Ten rollers squeeze the tubes of a peristaltic pump. Each turns on a fixed axle between two discs, and this part is that axle.

- **Discs:** aluminium, with inner faces 22 mm apart; the lower is 4 mm thick and the upper 3 mm. Each has a reamed 3.00 mm through hole for the axle, with a 0.3 mm chamfer on its outer face.
- **Clamping:** one screw in the middle draws the discs together on a hub 22 mm long. The axles must hold them at the same distance further out.
- **Bushes:** acetal, one at each end of the roller, with a bore of 4.18 mm. Each bears over 5.8 mm, centred 3.1 mm from the disc.
- **Load:** about 40 N sideways at each bush, with the roller turning at up to 230 rpm.
- **Outside:** nothing may stand out of the discs.
- **Surroundings:** no lubricant; water and 70% ethanol when a tube splits.
- **Number:** 20,000 a year.

At 20,000 a year, the less that is cut the better. The running surface is therefore the drawn 4 mm brass bar itself, and only the two ends are turned. It leaves 0.18 mm of play in the bushes.

The ends are 3.03 mm, a press fit in the 3.00 mm holes. Each starts with a taper 0.6 mm long, which finds the hole when ten axles enter a disc at once. The ends stop 0.3 mm below the discs' outer faces.

The shoulders are 22 mm apart, like the ends of the hub. The discs so rest on ten axles as well as on the hub and stay parallel when the screw is tightened.

The thin ends are the weakest place. Even if they took all the bending, it would be 40 x 3.1 / 2.73 = 45 MPa, which brass C360 carries.

The part in build123d (millimetres):

```python
"""Roller pin. Both ends are pressed into the discs, which the centre screw clamps on its shoulders."""

from build123d import *

TOP_DISC_T = 3
LOWER_DISC_T = 4
ROTOR_GAP = 22
PIN_D = 4
PIN_END = 3
PIN_LEAD = 0.6


def turned(*profile):
    """Revolves a profile of (radius, z) about Z."""
    with BuildSketch(Plane.XZ) as half:
        Polygon(*profile, align=None)
    revolve(half.sketch, Axis.Z)


r, end, low, high = PIN_D / 2, PIN_END / 2 + 0.015, 0.3 - LOWER_DISC_T, ROTOR_GAP + TOP_DISC_T - 0.3
with BuildPart() as pin:
    turned((0, low), (end - 0.2, low), (end, low + PIN_LEAD), (end, 0), (r, 0), (r, ROTOR_GAP), (end, ROTOR_GAP),
           (end, high - PIN_LEAD), (end - 0.2, high), (0, high))

result = pin.part
```
